One design serves at both poles of a two-cell AAA holder: bare against one cell's plus pip, and carrying a conical spring against the other cell's minus end. With two in each set, that makes 200,000 a year.

Datum: middle of the lower edge.

- Pushed down into a plastic slot 8.9 mm wide, 0.6 mm thick and 3.5 mm deep, and held there without glue.
- Cell axis 8 mm up. The plus pip is 3.8 mm across at most and stands proud of the cell's shoulder.
- The spring has a 7.2 mm base and a straight tail of 0.5 mm wire across it. It presses with 5 N.
- A soldered wire leaves to the rear, 12.3 mm up.
- A lid passes 13.5 mm up.
- The second terminal stands 10.8 mm away, centre to centre, and must not touch.
- Carries 125 mA.

The same raised feature can do both jobs. A strap 1.8 mm wide is lanced from the plate and stands 1 mm proud at the cell's axis. Bare, it reaches the plus pip ahead of the cell's shoulder. At the other pole the spring's 0.5 mm tail hooks under it, which holds the spring in place for soldering.

At 125 mA plain steel conducts well enough, so the plate is 0.5 mm mild steel strip, nickel-plated for contact and solder.

It is 9 mm wide, with a barb of 0.2 mm on each edge that bites into the ends of the slot. At 9.4 mm over the barbs it still clears its neighbour by 1.4 mm. The height of 13.4 mm stays just under the lid and leaves room for a 0.8 mm wire hole above the strap.

One stamping die blanks, pierces and lances it. The 1.5 mm hole low down is the die's pilot.

CAD program (CadQuery, mm):

```python
"""Terminal, lying on its back: Y is up in the holder, and Z points to the cell. CELL_Z and TAG_Z count from a level WALL below its lower edge."""

import cadquery as cq

WALL = 1.5
CELL_Z = 9.5
CONTACT_T = 0.5
CONTACT_W = 9
CONTACT_H = 13.4
CONTACT_R = 1
BARB, BARB_FROM, BARB_TO = 0.2, 1.2, 2.4  # on both edges of a contact; they cut into the ends of its slot
TAG_D, TAG_Z = 0.8, 13.8
PILOT_D, PILOT_Y = 1.5, 2.5  # the die's pilot hole in each contact
STRAP_L, STRAP_W, STRAP_H = 5.5, 1.8, 1  # lanced from a contact: it meets a cell's plus pip, or holds a spring by its tail


def contact_outline(width, height):
    right = [(width / 2, 0), (width / 2, BARB_FROM), (width / 2 + BARB, BARB_TO), (width / 2, BARB_TO + BARB), (width / 2, height)]
    return right + [(-x, y) for x, y in reversed(right)]


plate = (
    cq.Workplane("XY")
    .polyline(contact_outline(CONTACT_W, CONTACT_H))
    .close()
    .extrude(CONTACT_T)
    .edges("|Z")
    .edges("<Y or >Y")
    .fillet(CONTACT_R)
)
plate = (
    plate
    .moveTo(0, CELL_Z - WALL).rect(STRAP_W, STRAP_L).cutThruAll()
    .moveTo(0, PILOT_Y).circle(PILOT_D / 2).cutThruAll()
    .moveTo(0, TAG_Z - WALL).circle(TAG_D / 2).cutThruAll()
)

top = [(-STRAP_L / 2, CONTACT_T), (STRAP_H - STRAP_L / 2, CONTACT_T + STRAP_H), (STRAP_L / 2 - STRAP_H, CONTACT_T + STRAP_H), (STRAP_L / 2, CONTACT_T)]
strap = (
    cq.Workplane("YZ", origin=(0, CELL_Z - WALL, 0))
    .polyline([(y, z - CONTACT_T) for y, z in top] + top[::-1])
    .close()
    .extrude(STRAP_W / 2, both=True)
)

result = plate.union(strap)
```
